- Two servos face each other and drive one light robot arm between them. This piece joins both their shafts to the arm.
- Datum: the arm's middle, distances along the pivot axis.
- Servo shafts: hexagons, 7 mm across flats, coming in from both sides and ending 1 mm from the middle.
- Each shaft runs in a ball bearing. The inner rings are 10.2 mm across and their faces stand at ±14 mm. The outer rings mustn't be touched.
- The arm's plastic end surrounds this piece. It is 26 mm across and leaves room for 20 mm.
- Each servo gives 2.1 N m at stall, in both directions. Play at the shafts would show at the arm's tip, 242 mm out.
- Tools can reach it from one side, through the arm, at ±7 mm.
- One piece a year.

The torque comes in on two small hexagons and must go out into plastic. A metal piece with a larger outside solves this. At the same length and torque, pressure on a hexagon falls with the square of its size, so 16 mm across flats instead of 7 cuts it about five times.

Hexagon bar of 6061-T6 gives the outside for nothing. The bar is potted in the arm's end, and its flats lock it against turning.

A 7.1 mm hexagon is broached right through and takes both shafts. An M4 set screw at +7 and one at −7 press on the shafts' flats and take up the play.

The ends are turned down to 10.2 mm over the last 0.5 mm, so that only the bearings' inner rings can touch. The total length of 27.5 mm leaves 0.25 mm on each side.

The part in CadQuery (millimetres):

```python
"""Pivot hub."""

import math
import cadquery as cq

HEX_LEAD_IN = 0.8
FLAT = 3.5
HEX_BROACH = 2 * FLAT + 0.1
BEARING_RING = 10.2
END_PLAY = 0.5
YOKE_GAP = 14
PIVOT_HUB, PIVOT_HUB_HALF, PIVOT_NOSE, PIVOT_SET_SCREWS = 16, YOKE_GAP - END_PLAY / 2, 0.5, (-7, 7)  # hexagon bar, potted in the arm's hub
HEX_CORNERS = 1 / math.cos(math.pi / 6)  # width over corners per width across flats


def hex_bore(bottom, top, across=HEX_BROACH):
    bore = (
        cq.Workplane("XY", origin=(0, 0, bottom))
        .polygon(6, across * HEX_CORNERS)
        .extrude(top - bottom)
    )
    for z, inward in ((bottom, 1), (top, -1)):
        lead_in = cq.Solid.makeCone(
            across / 2 + HEX_LEAD_IN,
            across / 2,
            HEX_LEAD_IN,
            pnt=cq.Vector(0, 0, z),
            dir=cq.Vector(0, 0, inward),
        )
        bore = bore.union(cq.Workplane(obj=lead_in))
    return bore


def make_pivot_hub():
    """A set screw locks it on each servo's shaft, so that both servos drive the arm both ways without play."""
    set_screws = (
        cq.Workplane("XZ", origin=(0, PIVOT_HUB / 2, 0))
        .pushPoints([(0, z) for z in PIVOT_SET_SCREWS])
        .circle(4 / 2)
        .extrude(PIVOT_HUB / 2)
    )
    return (
        cq.Workplane("XY")
        .polygon(6, PIVOT_HUB * HEX_CORNERS)
        .extrude(PIVOT_HUB_HALF - PIVOT_NOSE, both=True)
        .union(cq.Workplane("XY").circle(BEARING_RING / 2).extrude(PIVOT_HUB_HALF, both=True))
        .cut(hex_bore(-PIVOT_HUB_HALF, PIVOT_HUB_HALF))
        .cut(set_screws)
    )


result = make_pivot_hub()
```
